- Closes the gap round a servo motor that stands out of a robot's elbow housing, to keep spatter and dust out.
- Datum: the motor's axis, square to the housing's flat outer face.
- The housing's opening is 110 mm across. Round it are four M4 threaded holes on a 122 mm circle, 90 degrees apart and in line with the motor's flats, 9 mm deep.
- The flat face ends at 134 mm diameter. On it also sits the head of an M4 button screw, 7.6 mm across, 63 mm from the axis and 40 degrees round from one of the four holes.
- Where it passes the face, the motor is an octagon, 79 mm across its four main flats and 80 mm across the other four. No part of it further out is larger once its plug is off.
- The motor is already in place when this part is fitted.
- Needed: 1,200 a year.

As the motor is fitted first, the collar has to slip over its end in one piece. The hole follows the motor's octagon with 0.5 mm of air all round, so it is 80 mm across the main flats. That passes the motor's end and leaves only a narrow slit for dust. The motor's plug goes on afterwards.

Outside, the collar is an eight-cornered plate. Its four tips reach out to the screws and leave 3.3 mm of metal beyond each 4.5 mm hole. Rounded, they end at 133 mm across, inside the 134 mm face. Between the tips the edge draws in to a radius of 58 mm, which still laps the opening by 3 mm and clears the head of the button screw by 1 mm.

It carries no load, so 3 mm mild steel is ample and withstands spatter. The laser cuts the odd-shaped hole as easily as a round one. The piece is then tumbled and painted black.

The part in build123d (millimetres):

```python
"""Motor collar."""

import math
from collections import namedtuple
from build123d import *

Metric = namedtuple("Metric", "pitch clear head key sink")
METRIC = {3: Metric(0.5, 3.4, 5.5, 2.5, 6.5), 4: Metric(0.7, 4.5, 7, 3, 8), 5: Metric(0.8, 5.5, 8.5, 4, 10), 6: Metric(1, 6.6, 10, 5, 11),
          8: Metric(1.25, 9, 13, 6, 15), 10: Metric(1.5, 11, 16, 8, 18), 12: Metric(1.75, 13.5, 18, 10, 20), 16: Metric(2, 18, 24, 14, 34),
          20: Metric(1.5, 22, 30, 17, 33), 25: Metric(1.5, 25.5, 32, 30, 38), 30: Metric(1.5, 33, 45, 22, 48)}


def ring_of(count, pcd, start=0, at=(0, 0)):
    turns = [math.radians(start + 360 * k / count) for k in range(count)]
    return [(at[0] + pcd / 2 * math.cos(t), at[1] + pcd / 2 * math.sin(t)) for t in turns]


Servo = namedtuple("Servo", "square flange spigot spigot_h pcd screw holes shaft shaft_l body stator brake brake_d length encoder_d end_screw")
SERVO_750 = Servo(80, 8, 70, 3, 90, 5, 4, 19, 35, 79, 88, 128, 79, 150, 72, 5)
SHEET = 3
COLLAR_SCREWS = ring_of(4, 122, 0)
AXES = {"X": Vector(1, 0, 0), "Y": Vector(0, 1, 0), "Z": Vector(0, 0, 1)}
CUT = Mode.SUBTRACT


def plane_at(side, level=0):
    """Sketch plane across an axis: (y, z) across X, (x, z) across Y and (x, y) across Z."""
    if isinstance(side, Plane):
        return side.offset(level)
    return {"X": Plane.YZ.offset(level), "Y": Plane.XZ.offset(-level), "Z": Plane.XY.offset(level)}[side[-1]]


def spot(side, level, at=(0, 0)):
    return plane_at(side, level).from_local_coords(tuple(at[:2]))


def arc_at(before, corner, after):
    """Start, middle and end of the arc that rounds a corner (u, v, radius)."""
    p = Vector(corner[:2])
    a, b = (Vector(before[:2]) - p).normalized(), (Vector(after[:2]) - p).normalized()
    half = math.acos(a.dot(b)) / 2
    leg = corner[2] / math.tan(half)
    return p + a * leg, p + (a + b).normalized() * corner[2] * (1 / math.sin(half) - 1), p + b * leg


def path(corners, closed=False):
    arcs = [arc_at(corners[k - 1], c, corners[(k + 1) % len(corners)]) if c[2] else (Vector(c[:2]),) * 3 for k, c in enumerate(corners)]
    edges = []
    for k, arc in enumerate(arcs):
        if (k or closed) and (arcs[k - 1][2] - arc[0]).length > 1e-6:
            edges.append(Edge.make_line(arcs[k - 1][2], arc[0]))
        if corners[k][2]:
            edges.append(Edge.make_three_point_arc(*arc))
    return Wire(edges)


def outline(corners):
    return Face(path([(*c, 0)[:3] for c in corners], closed=True))


def circle(d, at=(0, 0)):
    return Face(Wire.make_circle(d / 2, Plane(origin=(*at, 0))))


def inset(corners, by):
    """The same rounded outline, so much further in."""
    points = [Vector(c[:2]) for c in corners]
    sense = math.copysign(1, sum(points[k - 1].cross(p).Z for k, p in enumerate(points)))
    moved = []
    for k, p in enumerate(points):
        a, b = (p - points[k - 1]).normalized(), (points[(k + 1) % len(points)] - p).normalized()
        q = p + AXES["Z"].cross(a + b) * (sense * by / (1 + a.dot(b)))
        moved.append((q.X, q.Y, corners[k][2] and max(corners[k][2] - by * math.copysign(1, sense * a.cross(b).Z), 2)))
    return moved


def face_of(shape):
    return shape if isinstance(shape, Face) else outline(shape)


def pad(axis, low, high, shape, mode=Mode.ADD):
    run = spot(axis, high) - spot(axis, low)
    extrude(plane_at(axis, low) * face_of(shape), run.length, dir=run.normalized(), mode=mode)


def discs(axis, low, high, d, points=((0, 0),), mode=Mode.ADD):
    run = spot(axis, high) - spot(axis, low)
    extrude([plane_at(axis, low) * circle(d, p) for p in points], run.length, dir=run.normalized(), mode=mode)


def plate(shape, thickness, *holes):
    """A flat blank with groups of holes (diameter, points)."""
    pad("Z", 0, thickness, shape)
    for d, points in holes:
        discs("Z", 0, thickness, d, points, CUT)


def motor_section(motor, size):
    """A square body with its corners relieved for the screws."""
    a, b = size / 2, (motor.pcd - METRIC[motor.screw].head - 1.5) / math.sqrt(2) - size / 2
    return [(u, v, size / 25) for u, v in [(a, -b), (a, b), (b, a), (-b, a), (-a, b), (-a, -b), (-b, -a), (b, -a)]]


with BuildPart() as collar:
    plate([(*p, 6 if k % 2 == 0 else 50) for k in range(8) for p in ring_of(1, 120 if k % 2 else 135, 45 * k)], SHEET, (METRIC[4].clear, COLLAR_SCREWS))
    pad("Z", 0, SHEET, inset(motor_section(SERVO_750, SERVO_750.brake_d), -0.5), CUT)

result = collar.part
```
